This housing joins a robot's forearm to its tilting head, 1.6 m from the elbow, so weight counts. Datum: tilt axis (y, left positive) crossing the forearm's axis (x, forward).

- **Forearm, x = −550:** 180 mm spigot 12 long, twelve M12 on 226, 10 mm dowel
- **Tilt reducer, flange at y = −130:** 186 mm body, twelve M8 on 204
- **Left:** 80 × 110 × 16 bearing ending at y = 124, with a 100 mm seal inside it
- **Tilt motor, x = −330, lying across:** flange at y = −106, 110 mm spigot, four M8 on 145, 216 long
- **Idler axle:** 18 mm, x = −189, from y = −150
- **Three cable clamps, each on two M6 60 apart:** under the neck at x = −490, in the cable room at x = −462, on the left face at x = −165
- **Zero gauge:** 8 mm pin, on top above the tilt axis, y = −115

The head fills y = ±101, but on the left it ends at y = 94 within 59 mm of the tilt axis. It swings ±130°. Its flange rim is 200 mm ahead of the tilt axis and 100 off centre. The flange carries the gripper's rotary feed-through, 120 mm long, which starts with a rim 196 mm across and 18 thick. With this long gripper, the cell's program keeps the tilt within about 100°. Tilt torque peaks at 3,060 Nm. The gears need an oil room, the cables a dry one, both IP67 and open for assembly.

Each kilogram here, on average 1.32 m from the elbow, costs 13 Nm there, so the housing is aluminium. It needs two closed rooms and a fork, which sand cores form in one A356 casting.

A wall between the rooms carries motor and reducer. The motor and cables lie on the left, the gears in oil on the right. Each side is open and takes a cover with nine M6 screws, on a rim wide enough for a gasket. The left cover has two more screws beside the bearing. All bearing, motor and gear seats can be cut from these two sides.

The fork is 208 mm wide, 3 mm clear of the head on each side. Round the seal a boss reaches in to y = 97, 3 mm clear of the head's hub. At 130° the flange's rim swings back to x = −205, and the feed-through's own rim to −215. A throat that ended at −215 would clear the bare flange by 10 mm but touch the feed-through. So the throat ends at −225, 10 mm behind the feed-through's rim. The wall behind it is 13 mm thick, and leaves 27 mm to the motor's flange. Above and below, the throat is scooped out for the rest of the feed-through. The long gripper itself would still meet the forearm, and only the cell's program keeps it from tilting so far.

The sides are crowned, and a rounded neck runs into the forearm's flange. Pads for two of the cable clamps are cast on, and the third sits on the left face.

The model, in build123d:

```python
"""Wrist housing."""

import math
from bisect import bisect
from collections import namedtuple
from functools import cache
from itertools import accumulate
from build123d import *

def polar(radius, angle, about=(0, 0)):
    return (about[0] + radius * math.cos(math.radians(angle)), about[1] + radius * math.sin(math.radians(angle)))


def ring(pcd, count, start=0.0, about=(0, 0)):
    return [polar(pcd / 2, start + 360 * k / count, about) for k in range(count)]


def oblong(u0, u1, v0, v1, r):
    return [(u1 - r, v0 + r, r), (u1 - r, v1 - r, r), (u0 + r, v1 - r, r), (u0 + r, v0 + r, r)]


def grown(circles, by):
    return [(u, v, r + by) for u, v, r in circles]


def belt(circles):
    """The arcs of an outline, each as start, middle, end and radius; straight lines join them."""
    normals = [math.degrees(math.atan2(b[1] - a[1], b[0] - a[0]) - math.acos((a[2] - b[2]) / math.dist(a[:2], b[:2]))) for a, b in zip(circles, circles[1:] + circles[:1])]
    arcs = []
    for k, (u, v, r) in enumerate(circles):
        sweep = (normals[k] - normals[k - 1]) % 360 - (360 if r < 0 else 0)
        arcs.append((*(polar(r, normals[k - 1] + sweep * t, (u, v)) for t in (0, 0.5, 1)), r))
    return arcs


Motor = namedtuple("Motor", "square corner flange body diagonal length spigot pcd screw shaft reach")
Reducer = namedtuple("Reducer", "od body hub length flange_from flange_to case_holes case_screw carrier_holes carrier_screw input")
Gear = namedtuple("Gear", "module teeth start end backlash")
Ring = namedtuple("Ring", "bore od width")
CENTRE = (0, 0)
STOCK, DRAFT, WALL, LEAD_IN = 3, 1.5, 13, 0.8
PILOT = 8
BACKLASH = {1: 0.1, 4: 0.05, 5: 0.2}
BEARING_FIT = 0.01  # about k5 on shafts and M7 in housings; a ring that goes in blind slides, on g6 or in H7
PITCH = {3: 0.5, 4: 0.7, 5: 0.8, 6: 1, 8: 1.25, 10: 1.5, 12: 1.75, 16: 2, 20: 2.5, 24: 3, 25: 1.5, 32: 1.5, 13.157: 1.337, 20.955: 1.814}
TAP_DRILL = {3: 2.5, 4: 3.3, 5: 4.2, 6: 5, 8: 6.8, 10: 8.5, 12: 10.2, 16: 14, 20: 17.5, 24: 21, 25: 23.5, 32: 30.5, 13.157: 11.8, 20.955: 19}
DOWEL, DOWEL_DEPTH = 10, 12
SMALL = Motor(square=130, corner=160, flange=14, body=120, diagonal=124, length=216, spigot=110, pcd=145, screw=8, shaft=22, reach=50)
REDUCER = {
    1: Reducer(400, 350, 310, 150, 110, 140, ring(375, 16, 3.75), 12, ring(260, 12, 15), 16, 170),
    2: Reducer(395, 353, 315, 165, 25, 60, ring(374, 32), 12, ring(240, 12, 15), 16, 48),
    3: Reducer(325, 284, 245, 125, 22, 50, ring(304, 16, 11.25), 12, ring(190, 12, 15), 16, 48),
    5: Reducer(221, 186, 160, 70, 35, 53, ring(204, 12, 15), 8, ring(120, 12, 15), 10, 30),
    6: Reducer(200, 168, 140, 80, 22, 42, ring(184, 12, 15), 8, ring(122, 18, 10), 8, 36),
}
FOREARM_HOLES = ring(226, 12, 15)
FOREARM_DOWEL, FOREARM_SPIGOT = [(113, 0)], 180
EXTENDER_SPIGOT = 12
WRIST_REAR = -550
WRIST_OUTLINE = [(0, 0, 144), (-270, 20, 125), (-425, 30, 88), (-425, -30, 88), (-270, -20, 125)]
WRIST_CROWN = [(0, 8), (0.5, 3), (1, -8)]  # share of the way from the parting to either side, and how far the housing stands outside its outline there
SCOOP_R, SCOOP_Z, SCOOP_SLOPE = 100, 126, 14  # the throat is scooped above and below, for the rotary feed-through on the head's flange at the ends of the tilt
WRIST_NECK_ROWS = [(WRIST_REAR + 10, 126, 123, 2), (-500, 126, 122, 2.1), (-420, 131, 120, 2.5), (-340, 132, 116, 2.8), (-260, 126, 110, 2.8)]  # x, half height, half width, fullness
WRIST_LEFT, WRIST_RIGHT, FORK_HALF, THROAT_X = 124, -150, 104, -225  # the feed-through's rim swings back to x = -215
WRIST_ROOM = grown(WRIST_OUTLINE, -28)
WRIST_COVER_HOLES = [(127, 0), *[(u, side * v) for side in (1, -1) for u, v in (polar(126, 55), (-80, 126), (-280, 126), (-452, 94))]]
COVER_POSTS = [(-120, 70), (-120, -10)]
PINION_5, IDLER, WHEEL_5 = Gear(2, 32, 36, 50, BACKLASH[5]), Gear(2, 109, 11, 23, BACKLASH[5]), Gear(2, 80, 0, 12, BACKLASH[5])
IDLER_AT = (-IDLER.module * (IDLER.teeth + WHEEL_5.teeth) / 2, 0)
MOTOR_5 = (IDLER_AT[0] - IDLER.module * (IDLER.teeth + PINION_5.teeth) / 2, 0)
MOTOR_5_Y = -106
REDUCER_5_Y = -95
IDLER_STUB = 18
TILT_BEARING = Ring(80, 110, 16)
TILT_SEAL = Ring(TILT_BEARING.bore, 100, 7)
TILT_SEAL_Y = 100
GAUGE_PIN = 8
GAUGE_DEPTH = 10
GAUGE_5_YS = (-115, -86)
CLAMP_PITCH = 60
WAYS = {"+X": (1, 0, 0), "-X": (-1, 0, 0), "+Y": (0, 1, 0), "-Y": (0, -1, 0), "+Z": (0, 0, 1), "-Z": (0, 0, -1)}


def spot(way, level, at=CENTRE):
    u, v = at
    return Vector({"X": (level, u, v), "Y": (u, level, v), "Z": (u, v, level)}[way[-1]])


def on(way, level, at=CENTRE, turn=0.0):
    """A place on the face that looks along way: its z stands out of the face, its x points to the angle turn."""
    return Plane(spot(way, level, at), spot(way, 0, polar(1, turn)), WAYS[way]).location


def each(way, level, points):
    return [on(way, level, p) for p in points]


def outline(circles, way="+Z"):
    """The sketch of an outline, as seen on the face that looks along way."""
    flip = -1 if way in ("-X", "+Y", "-Z") else 1
    arcs = belt([(u, flip * v, r) for u, v, r in circles][::flip])
    with BuildSketch() as sketch:
        with BuildLine():
            for arc, following in zip(arcs, arcs[1:] + arcs[:1]):
                ThreePointArc(*arc[:3])
                Line(arc[2], following[0])
        make_face()
    return sketch.sketch


def slab(axis, circles, start, end, draft=0.0, edge=0.0):
    """An outline extruded along an axis from start to end, with draft and a rounded far edge."""
    way = ("+" if end > start else "-") + axis
    with BuildPart() as part:
        extrude(outline(circles, way), abs(end - start), dir=(0, 0, 1), taper=draft)
        if edge:
            fillet(part.faces().sort_by(Axis.Z)[-1].edges(), edge)
    return part.part.moved(on(way, start))


def chamfered(profile):
    """A profile's points, with its corners broken."""
    points = []
    for before, corner, after in zip(profile[-1:] + profile[:-1], profile, profile[1:] + profile[:1]):
        if len(corner) == 2:
            points.append(corner)
        else:
            points += [tuple(c + (n - c) * corner[2] / math.dist(corner[:2], near[:2]) for c, n in zip(corner[:2], near)) for near in (before, after)]
    return points


def turned(profile, axis="Z", at=CENTRE, rounded=False):
    """A profile revolved about an axis; its corner sizes are chamfers, or radii on a casting."""
    with BuildPart() as part:
        with BuildSketch(Plane.XZ) as sketch:
            Polygon(*([p[:2] for p in profile] if rounded else chamfered(profile)), align=None)
            for r, z, radius in (p for p in profile if rounded and len(p) == 3):
                fillet(sketch.vertices().sort_by_distance((r, z, 0))[0], radius)
        revolve(axis=Axis.Z)
    return part.part.moved(on("+" + axis, 0, at, 0 if axis == "Z" else -83))


def boss(axis, at, r, start, end, draft=0.0):
    return turned([(0, start), (r, start), (r - abs(end - start) * math.tan(math.radians(draft)), end), (0, end)], axis, at)


def housing_fit(bearing):
    return bearing.od - 2 * BEARING_FIT


def section(x, y0, y1, above, below, n):
    """A link's outline across x: y0 to y1 along the parting, and so far above and below it. n is 2 for an ellipse and 6 for nearly square; both halves have draft."""
    y, wide, edges = (y0 + y1) / 2, (y1 - y0) / 2, []
    for high in (above, -below):
        lean = math.tan(math.radians(DRAFT)) * abs(high)
        turns = [k * math.pi / 400 for k in range(401)]
        rise = [abs(math.sin(t)) ** (2 / n) if 0 < k < 400 else 0 for k, t in enumerate(turns)]
        fine = [Vector(x, y + (wide - lean * r) * math.copysign(abs(math.cos(t)) ** (2 / n), math.cos(t)), high * r) for t, r in zip(turns, rise)]
        run = [0, *accumulate((b - a).length for a, b in zip(fine, fine[1:]))]
        spots = [(bisect(run, s := run[-1] * k / 12) - 1, s) for k in range(1, 12)]
        points = [fine[0], *(fine[i] + (fine[i + 1] - fine[i]) * ((s - run[i]) / (run[i + 1] - run[i])) for i, s in spots), fine[-1]]
        ways = [Vector(0, -lean, way * high).normalized() * (run[-1] / 12) for way in (1, -1)]
        edges.append(Edge.make_spline(points, ways, parameters=list(range(13)), scale=False))
    return Wire(edges)


def even(rows, count=16):
    """Rows at even steps, on curves that pass through the given ones and never overshoot them."""
    steps = [b[0] - a[0] for a, b in zip(rows, rows[1:])]
    rates = [[(v - u) / h for u, v in zip(a, b)] for a, b, h in zip(rows, rows[1:], steps)]
    slopes = [rates[0], *([2 * p * q / (p + q) if p * q > 0 else 0 for p, q in zip(a, b)] for a, b in zip(rates, rates[1:])), rates[-1]]
    out = []
    for i in range(count):
        s, k = i * sum(steps) / (count - 1), 0
        while k < len(steps) - 1 and s > steps[k]:
            s, k = s - steps[k], k + 1
        t, h = s / steps[k], steps[k]
        out.append([(1 + 2 * t) * (1 - t) ** 2 * a + t * (1 - t) ** 2 * h * p + t * t * (3 - 2 * t) * b + t * t * (t - 1) * h * q for a, b, p, q in zip(rows[k], rows[k + 1], slopes[k], slopes[k + 1])])
    return out


def lofted(rows, plane, wall=0.0):
    """A smooth body through rows (x, y0, y1, above, below, n), or with wall the room inside it."""
    return Solid.make_loft([plane * section(x, y0 + wall, y1 - wall, above - wall, below - wall, n) for x, y0, y1, above, below, n in even(rows)])


Flat = namedtuple("Flat", "way level points d open", defaults=[0])
Rim = namedtuple("Rim", "way level outline width")
Seat = namedtuple("Seat", "way level points d depth cored", defaults=[0])
Relief = namedtuple("Relief", "way level points d depth")
Journal = namedtuple("Journal", "way level points d depth shoulder open", defaults=[0])
Holes = namedtuple("Holes", "kind places d depth through")


def tapped(places, d, depth, through=False):
    return Holes("tapped", places, d, depth + 2 * PITCH[d] * through, through)


def reamed(places, d=DOWEL, depth=DOWEL_DEPTH + 1):
    return Holes("reamed", places, d, depth, False)


def drill_size(holes):
    return {"tapped": TAP_DRILL.get(holes.d), "reamed": round(holes.d - (0.2 if holes.d <= 13 else 0.5), 1), "drilled": holes.d}[holes.kind]


def drill_depth(holes):
    return holes.depth + (2 * PITCH[holes.d] if holes.kind == "tapped" else 0)


def cutters(cut):
    """The solids that one machined feature takes away."""
    above = STOCK + 0.5
    if isinstance(cut, Rim):
        return [slab(cut.way[1], grown(cut.outline, 1), cut.level, cut.level + above * sum(WAYS[cut.way]))]
    r = cut.d / 2
    if isinstance(cut, Holes):
        core, deep = drill_size(cut) / 2, drill_depth(cut)
        profile = [(0, 0.5), (r, 0.5), (r, -cut.depth), *([(core, -cut.depth), (core, -deep)] if deep > cut.depth else []), (0, -deep - 0.364 * core * (cut.kind != "reamed"))]
    elif isinstance(cut, Flat):
        profile = [(0, 0), (r, 0), (r, above), (0, above)]
    elif isinstance(cut, Relief):
        profile = [(0, -cut.depth), (r, -cut.depth), (r, 0.2), (0, 0.2)]
    elif isinstance(cut, Seat):
        profile = [(0, -cut.depth), (r, -cut.depth), (r, -LEAD_IN), (r + LEAD_IN + 0.2, 0.2), (0, 0.2)]
    else:
        profile = [(0, 0), (r, 0, LEAD_IN), (r, -cut.depth), (cut.shoulder / 2, -cut.depth), (cut.shoulder / 2, above), (0, above)]
    tool = turned(profile)
    return [tool.moved(place) for place in (cut.places if isinstance(cut, Holes) else each(cut.way, cut.level, cut.points))]


def machine(cuts):
    """Takes the features out of the part that is being built: faces, then seats, then holes."""
    for kinds in ((Flat, Rim), (Relief,), (Seat, Journal), (Holes,)):
        if tools := [tool for cut in cuts if isinstance(cut, kinds) for tool in cutters(cut)]:
            add(tools, mode=Mode.SUBTRACT)


def clamp_screws(clamp, height=0.0):
    return [clamp * Pos(0, side * CLAMP_PITCH / 2, height) for side in (-1, 1)]


def clamp_pad(clamp, depth):
    return slab("Z", oblong(-14, 14, -42, 42, 8), -depth, 0).moved(clamp)


WRIST_CLAMP, LOOP_CLAMP = on("+Y", -52, (-462, 0)), on("+Y", WRIST_LEFT, (-165, -66), -12)
CONDUIT_CLAMP = on("-Z", -130, (-490, 0), 30)
BARREL_PLANE = Plane((0, 0, 0), (1, 0, 0), (0, -1, 0))
CASE_5_Y = REDUCER_5_Y - REDUCER[5].flange_from


def layered(levels):
    """A smooth body through outlines, each at its height."""
    return Solid.make_loft([outline(circles).face().outer_wire().moved(Pos(0, 0, z)) for z, circles in levels])


@cache
def wrist_housing_skin():
    with BuildPart() as part:
        for way, width in (("+Y", WRIST_LEFT), ("-Y", -WRIST_RIGHT)):
            add(layered([(share * (width + STOCK), grown(WRIST_OUTLINE, by)) for share, by in WRIST_CROWN]).moved(on(way, 0)))
        add(lofted([(x, -high, high, wide, wide, n) for x, high, wide, n in WRIST_NECK_ROWS], BARREL_PLANE))
        add(boss("X", CENTRE, 128, WRIST_REAR - STOCK, WRIST_REAR + 24))
        add(clamp_pad(CONDUIT_CLAMP, 18))
    return part.part


@cache
def wrist_housing_rooms():
    with BuildPart() as motor_room:
        add(slab("Y", WRIST_ROOM, MOTOR_5_Y - 6, WRIST_LEFT + 25))
        add(slab("Y", oblong(-600, THROAT_X - WALL, -200, 200, 5), -200, 200), mode=Mode.INTERSECT)
        add(boss("X", CENTRE, 84, WRIST_REAR - 30, -440))
        add(boss("Y", MOTOR_5, 82, MOTOR_5_Y - 10, MOTOR_5_Y + STOCK), mode=Mode.SUBTRACT)
        add(clamp_pad(WRIST_CLAMP, 70), mode=Mode.SUBTRACT)
        add(boss("Y", MOTOR_5, 52, -140, -90))
    with BuildPart() as gear_room:
        add(slab("Y", WRIST_ROOM, WRIST_RIGHT - 25, CASE_5_Y + 2))
        add(boss("Y", CENTRE, 112, CASE_5_Y + 5, CASE_5_Y - STOCK), mode=Mode.SUBTRACT)
        add(boss("Y", IDLER_AT, 24, CASE_5_Y + 5, WRIST_RIGHT - STOCK, 5), mode=Mode.SUBTRACT)
    with BuildPart() as fork:
        add(slab("Z", oblong(THROAT_X, 175, -FORK_HALF, FORK_HALF, 24), -160, 160))
        add([Rot(turn, 0, 0) * Pos(THROAT_X, 0, SCOOP_Z) * Rot(0, SCOOP_SLOPE, 0) * boss("X", (0, SCOOP_R), SCOOP_R, -130, 20) for turn in (0, 180)])
        add(boss("Y", CENTRE, 90, -145, 0))
        add(boss("Y", CENTRE, TILT_SEAL.od / 2 + 9, FORK_HALF + 1, TILT_SEAL_Y - 3, 20), mode=Mode.SUBTRACT)
        add(boss("Y", CENTRE, 46, 0, WRIST_LEFT + 25))
    return [motor_room.part, gear_room.part, fork.part]


def wrist_housing_cuts():
    return [
        Rim("+Y", WRIST_LEFT, grown(WRIST_OUTLINE, -5), 140),
        Seat("+Y", WRIST_LEFT, [CENTRE], housing_fit(TILT_BEARING), TILT_BEARING.width, 92),
        Seat("+Y", WRIST_LEFT - TILT_BEARING.width, [CENTRE], TILT_SEAL.od, WRIST_LEFT - TILT_BEARING.width - TILT_SEAL_Y, 92),
        Flat("+Y", MOTOR_5_Y, [MOTOR_5], 166, 104),
        Seat("+Y", MOTOR_5_Y, [MOTOR_5], SMALL.spigot, PILOT + 1, 104),
        Rim("-Y", WRIST_RIGHT, grown(WRIST_OUTLINE, -6), 24),
        Flat("-Y", WRIST_RIGHT, [IDLER_AT], 50),
        Flat("-Y", CASE_5_Y, [CENTRE], 226, 180),
        Seat("-Y", CASE_5_Y, [CENTRE], REDUCER[5].body, 27, 180),
        Flat("-X", WRIST_REAR, [CENTRE], 260, 168),
        Seat("-X", WRIST_REAR, [CENTRE], FOREARM_SPIGOT, EXTENDER_SPIGOT + 1, 168),
        tapped(each("-X", WRIST_REAR, FOREARM_HOLES), 12, 24),
        reamed(each("-X", WRIST_REAR, FOREARM_DOWEL)),
        tapped(each("-Y", CASE_5_Y, REDUCER[5].case_holes), 8, 19.5),
        tapped(each("+Y", MOTOR_5_Y, ring(SMALL.pcd, 4, 45, MOTOR_5)), 8, 14),
        tapped(each("+Y", WRIST_LEFT, WRIST_COVER_HOLES) + each("-Y", WRIST_RIGHT, WRIST_COVER_HOLES) + each("+Y", WRIST_LEFT, COVER_POSTS), 6, 14),
        tapped([place for clamp in (CONDUIT_CLAMP, WRIST_CLAMP, LOOP_CLAMP) for place in clamp_screws(clamp)], 6, 14),
        reamed([on("-Y", WRIST_RIGHT, IDLER_AT)], IDLER_STUB, 32),
        reamed([on("+Z", WRIST_OUTLINE[0][2] - 1.5, (0, GAUGE_5_YS[0]))], GAUGE_PIN, GAUGE_DEPTH),
    ]


skin = wrist_housing_skin()
rooms = wrist_housing_rooms()
cuts = wrist_housing_cuts()

with BuildPart() as part:
    add(skin)
    for room in rooms:
        add(room, mode=Mode.SUBTRACT)
    machine(cuts)

result = part.part
```
